Two of these carry the current out of a fuse cutout's swinging holder, so each passes 50 A steadily and half of a 10 kA fault for an instant. A fault current tries to blow the contact open; make that force small.

Take the holder's pivot axis as datum, x toward the fuse, z up. The finger is riveted under a flat seat at z = 41, which runs from x = −40.5 to −22.5, with 3 mm rivets at x = −35 and −27. It has to press on a round cam of 9 mm radius, centred at x = −5, z = 8.5, with about 60 N toward the fuse. The cam wipes past it each time the holder swings. A stainless backing leaf, 0.8 mm thick, shares the rivets and lies behind it.

Open air, no lubrication. 200,000 a year.

A spring that also conducts points to beryllium copper. It is pressed from strip and silvered, because the cam wipes it at every closing.

The strip is 9 mm wide and 1.8 mm thick. It runs along the seat, bends down with a 5.6 mm inside radius and touches the cam at x = −14. The 60 N acts about 31.6 mm below the strip's middle at the rivets. If the finger bore it alone, the section at the front rivet hole would see 60 × 31.6 / (5.9 × 1.8² / 6) = about 595 MPa. That is near the limit of the hardened strip, and the backing leaf takes a share.

Bent square, the finger would only touch the cam and press with nothing. Finger alone, 60 N bends it back about 2 mm at the cam (E = 138 GPa, held at the front rivet); with the leaf behind it, about 1.8 mm. So the finger is bent through 86° instead of 90°, and its free leg stands at x = −12.2 at the cam's height; the program gives this free shape. The leaf's designer is asked for the same 86°: a leaf bent square would take no share, and the finger would press with only 60 × 1.8 / 2 = 54 N. Set the angle of both by measuring the force on the first pressings.

A slit, 1.5 mm wide and 20 mm long, splits the lower end into two tines. Blow-off force goes with the square of the current, so two spots with half the current each are lifted with half the total force. The tines leave 13.5 mm², or 3.7 A/mm².

The part in CadQuery (millimetres):

```python
"""Contact finger. Slit into two tines: two contact spots halve the force with which a fault current lifts it.

Drawn free: its leg leans toward the fuse, and the cam presses it back upright.
"""

import cadquery as cq

ROOF_Z = 41
RIVET_HOLE = 3.1
RIVET_X = (-35, -27)
PAD_X = (-40.5, -22.5)
CAM_R = 9
CAM_AT = (-5, 8.5)
FINGER_W, FINGER_T, FINGER_R, SLIT_W, SLIT_L = 9, 1.8, 5.6, 1.5, 20
FINGER_X = CAM_AT[0] - CAM_R  # where the cam holds the leg
FINGER_TIP = 3
OUTER_R = FINGER_R + FINGER_T
FREE_LEAN = 0.07  # slope of the free leg: the strip is bent through 86 degrees, not 90
LEG_L = ROOF_Z - OUTER_R - FINGER_TIP + FREE_LEAN * (FINGER_R + FINGER_T / 2)  # longer by what the bend is shorter


def leg(radius, down):
    """A point (x, z) of the free leg: its distance out from the bend's centre, and down from the bend's end."""
    slant = (1 + FREE_LEAN**2) ** 0.5
    return (FINGER_X - OUTER_R + (radius + FREE_LEAN * down) / slant,
            ROOF_Z - OUTER_R + (FREE_LEAN * radius - down) / slant)

result = (
    cq.Workplane("XZ")
    .moveTo(PAD_X[0], ROOF_Z)
    .lineTo(FINGER_X - OUTER_R, ROOF_Z)
    .tangentArcPoint(leg(OUTER_R, 0), relative=False)
    .lineTo(*leg(OUTER_R, LEG_L))
    .lineTo(*leg(FINGER_R, LEG_L))
    .lineTo(*leg(FINGER_R, 0))
    .tangentArcPoint((FINGER_X - OUTER_R, ROOF_Z - FINGER_T), relative=False)
    .lineTo(PAD_X[0], ROOF_Z - FINGER_T)
    .close()
    .extrude(FINGER_W / 2, both=True)
    .copyWorkplane(cq.Workplane("XY", origin=(0, 0, ROOF_Z)))
    .pushPoints([(x, 0) for x in RIVET_X])
    .hole(RIVET_HOLE)
    # The slit is cut from well before the leaning leg to behind it
    .copyWorkplane(cq.Workplane("YZ", origin=(0, 0, FINGER_TIP)))
    .slot2D(2 * SLIT_L, SLIT_W, 90)
    .cutBlind(FINGER_X - FINGER_T)
)
```
